This piece presses the two arms of a roller frame down onto the handle. Measure from the middle of the joint.

- Arms: two parallel 12 mm aluminium bars, centres 10 mm to either side. Each has an upper flat 9 mm wide and 45 mm long between shoulders; the piece must catch between those shoulders.
- Bolts: two M6, on the centreline between the bars, 13.5 mm in front of and behind the middle. Heads are 10 mm across flats, 3300 N each.
- The joint carries up to 28 N m, tipping the arms up and down.
- The handle's pad below is 39 mm wide; do not overhang it.
- Hands touch it, and it is rinsed daily.
- 20,000 a year.

Two bolts have to press on flats that lie to either side of them, so the part is a small bridge. A flat plate does it. The flats begin 5.5 mm from the centreline and the bolt heads reach 5 mm, so the bending span is very short and 3 mm of S355 steel is enough thickness to use.

The plate is 44 mm long, which leaves 1 mm between the 45 mm shoulders: it drops in easily and still stops the arms from pulling out. At 32 mm wide it covers both bars to their outer sides and stays within the pad. The two 6.6 mm holes leave 5.2 mm to the ends, more than one and a half thicknesses, so holes and outline can be stamped in one stroke. Corners are rounded to 3 mm for the hand, and the plate is tumbled and zinc plated.

CAD program (CadQuery, mm):

```python
"""Bracket plate."""

import cadquery as cq

CLEAR_D = 6.6
PLATE_W, PLATE_L, PLATE_T, PLATE_R, BOLT_PITCH = 32, 44, 3, 3, 27

result = (
    cq.Workplane("XY")
    .rect(PLATE_W, PLATE_L)
    .extrude(PLATE_T)
    .edges("|Z")
    .fillet(PLATE_R)
    .faces(">Z")
    .workplane(origin=(0, 0, PLATE_T))
    .pushPoints([(0, -BOLT_PITCH / 2), (0, BOLT_PITCH / 2)])
    .hole(CLEAR_D)
)
```
